The friction disc of a motor's holding brake must turn with the shaft yet slide freely along it. Design the piece that joins them.

The shaft is 17 mm with a 5 × 5 × 16 key, 3 mm deep in the shaft. z = 0 is its shoulder, and a circlip sits at z = 18 mm. Up to z = 9.8 mm the piece runs inside stationary steel with a 30 mm bore; the part ending there creeps up to 0.1 mm rearward with wear. The disc's steel core lies from 10.8 to 14.8 mm. Its 18 internal teeth are of module 2 and 20°. Behind it a 45 mm bore is free. The piece goes in last, from the rear, through the disc. Torque reaches 25 N·m, either way, at up to 120 °C, with no oil. Make 1,500 a year.

Involute teeth can be hobbed on an ordinary machine and share the load over many flanks, so the hub is turned from C45, hobbed, broached for its key and blackened.

It is 18 mm long, filling the space from shoulder to circlip. The front 11 mm is a plain 27 mm collar, 1.5 mm clear of the 30 mm bore. The teeth, 40 mm over their tips, fill the last 7 mm. They start 1.2 mm behind the stationary steel, which covers wear and heat. They meet 3.8 of the disc's 4 mm and run on 3.2 mm behind it, where the disc moves as its lining wears. Thinning the teeth by 0.08 mm lets the disc slide.

The key is the hardest-worked spot: 25 / 0.0085 = 2,940 N on 11 mm of straight flank and 2 mm of height, or 134 MPa. C45 bears that without hardening. The long collar is there to give the key its length.

CAD program (CadQuery, mm):

```python
"""Brake hub."""

import math
import cadquery as cq

LEAD_IN, BREAK = 0.5, 0.3  # chamfers
HUB_KEY = (5, 5, 16, 3, 2.3)
BACKLASH = 0.08
HUB_M, HUB_Z, HUB_FACE, HUB_L, HUB_COLLAR, HUB_BORE = 2, 18, 7, 18, 27, 17


def polar(r, angle):
    return r * math.cos(math.radians(angle)), r * math.sin(math.radians(angle))


def half_tooth(module, teeth, r, thin):
    """Half the angle that an involute tooth takes at radius r."""
    pitch_r, pressure = module * teeth / 2, math.radians(20)
    roll = math.acos(min(pitch_r * math.cos(pressure) / r, 1))
    return math.degrees((math.pi * module / 2 - thin) / (2 * pitch_r) + math.tan(pressure) - pressure - math.tan(roll) + roll)


def gear(module, teeth, backlash):
    """Spur teeth of 20 degrees, with the first one on +x."""
    pitch_r = module * teeth / 2
    root, tip = pitch_r - 1.25 * module, pitch_r + module
    foot = root + 0.45 * module
    flank = [(r, half_tooth(module, teeth, r, backlash)) for r in (foot + (tip - foot) * k / 5 for k in range(6))]
    heel = flank[0][1] + math.degrees(0.25 * module / root)
    flank = [(root, heel), (root + 0.15 * module, 0.3 * heel + 0.7 * flank[0][1]), *flank]
    outline = cq.Workplane("XY").moveTo(*polar(root, -heel))
    for middle in (360 * k / teeth for k in range(teeth)):
        outline = (
            outline
            .spline([polar(r, middle - a) for r, a in flank[1:]], includeCurrent=True)
            .threePointArc(polar(tip, middle), polar(tip, middle + flank[-1][1]))
            .spline([polar(r, middle + a) for r, a in flank[-2::-1]], includeCurrent=True)
            .threePointArc(polar(root, middle + 180 / teeth), polar(root, middle + 360 / teeth - heel))
        )
    return outline.close()


def geared_section(bore, hub, tip, face, length):
    """A wheel blank: the hub from z = 0, the teeth at the far end."""
    bore_r, hub_r, tip_r, shoulder = bore / 2, hub / 2, tip / 2, length - face
    return [
        (bore_r + BREAK, 0),
        (hub_r - LEAD_IN, 0),
        (hub_r, LEAD_IN),
        (hub_r, shoulder),
        (tip_r - LEAD_IN, shoulder),
        (tip_r, shoulder + LEAD_IN),
        (tip_r, length - LEAD_IN),
        (tip_r - LEAD_IN, length),
        (bore_r + LEAD_IN, length),
        (bore_r, length - LEAD_IN),
        (bore_r, BREAK),
    ]


HUB_SECTION = geared_section(HUB_BORE, HUB_COLLAR, HUB_M * (HUB_Z + 2), HUB_FACE, HUB_L)

blank = cq.Workplane("XZ").polyline(HUB_SECTION).close().revolve(360, (0, 0, 0), (0, 1, 0))
keyway = cq.Workplane("XY").box(HUB_BORE / 2 + HUB_KEY[4], HUB_KEY[0], HUB_L, centered=(False, True, False))

result = (
    gear(HUB_M, HUB_Z, BACKLASH)
    .extrude(HUB_L)
    .intersect(blank)
    .cut(keyway)  # keyway to DIN 6885
)
```
